- One of two posts of a portal that holds lamps, a camera and a projector over a cutting table. The picture must stay put, so the post's top may move at most 3 mm under a 100 N push.
- Datum: the post's foot, on a steel floor plate 12 mm thick; z up.
- The crossbar is 80 mm square, with its axis at z = 2,328. It ends in line with the post's inner face, so it doesn't stand on the post.
- Two 4 mm corner plates join post and crossbar. They lie on the post's front and rear faces, 80 mm apart. Each has M8 screws on the post's centre line at z = 1,918 and 2,073, put in from outside.
- The post may not reach above z = 2,300.
- Load: 450 N downward.
- Indoors; 400 a year, erected at the customer's.

Sway sets the section, as 450 N of weight is trivial. An 80 x 80 x 4 mm steel tube, 2,287 mm long, moves 1.7 mm under 100 N at its top (F L³ / 3 E I, with I = 1.13 million mm⁴). A 60 mm tube of the same wall would move 4 mm and fail. The stress is only 8 MPa.

S235 tube is sawn to length, drilled and welded to the floor plate. The corner plates need faces 80 mm apart, which the tube has as delivered.

A 4 mm wall holds only about three turns of M8 thread, and no hand reaches inside. So the four holes are 11 mm, for rivet nuts set from outside. The portal can then be screwed together on site. The holes lie on the centre line of each face, where the corner radii don't disturb the nuts.

The part in build123d (millimetres):

```python
"""Post."""

from functools import cache
from build123d import *

PORTAL_Z = 2340
POST = 80
POST_WALL = 4
SLEEVE_BOLTS = (255, 410)
RIVET_HOLE = 11
UP = (0, 0, 1)
RIGHT = (1, 0, 0)
BACK = (0, 1, 0)
SIDES = (-1, 1)
CUT = Mode.SUBTRACT
STANDING = (Align.CENTER, Align.CENTER, Align.MIN)


def facing(point, way):
    """The place at a point whose z points that way."""
    return Plane(point, x_dir=BACK if way[0] else RIGHT, z_dir=way).location


def about(size):
    return -size / 2, size / 2


def grid(xs, ys, zs):
    return [(x, y, z) for x in xs for y in ys for z in zs]


def pegs(points, way, d, length, mode=Mode.ADD):
    with Locations(*[facing(p, way) for p in points]):
        Cylinder(d / 2, length, align=STANDING, mode=mode)


def drill(points, way, d, depth):
    pegs(points, way, d, depth, CUT)


def plane_across(axis, at):
    return {"x": Plane.YZ.offset(at), "y": Plane.XZ.offset(-at), "z": Plane.XY.offset(at)}[axis]


def outline(corners, plane):
    """A sketch through corners (u, v) or (u, v, radius)."""
    with BuildSketch(plane) as sketch:
        Polygon(*[c[:2] for c in corners], align=None)
        for u, v, r in [c for c in corners if len(c) == 3]:
            fillet(sketch.vertices().sort_by_distance((u, v, 0))[0], r)
    return sketch.sketch


def prism(corners, axis, span, mode=Mode.ADD):
    """An outline in the other two coordinates, extruded along the axis."""
    way = {"x": RIGHT, "y": BACK, "z": UP}[axis]
    extrude(outline(corners, plane_across(axis, min(span))), abs(span[1] - span[0]), dir=way, mode=mode)


def oblong(us, vs, r):
    return [(us[0], vs[0], r), (us[1], vs[0], r), (us[1], vs[1], r), (us[0], vs[1], r)]


def box_tube(w, h, wall, r, axis, span):
    prism(oblong(about(w), about(h), r), axis, span)
    prism(oblong(about(w - 2 * wall), about(h - 2 * wall), max(r - wall, 0.5)), axis, span, CUT)


FLOOR_T = 12
POST_L = PORTAL_Z - POST / 2 - 1 - FLOOR_T


@cache
def make_post():
    with BuildPart() as p:
        box_tube(POST, POST, POST_WALL, 6, "z", (0, POST_L))
        for s in SIDES:
            drill(grid([0], [s * POST / 2], [PORTAL_Z - FLOOR_T - z for z in SLEEVE_BOLTS]), (0, -s, 0), RIVET_HOLE, POST_WALL)
    return p.part


result = make_post()
```
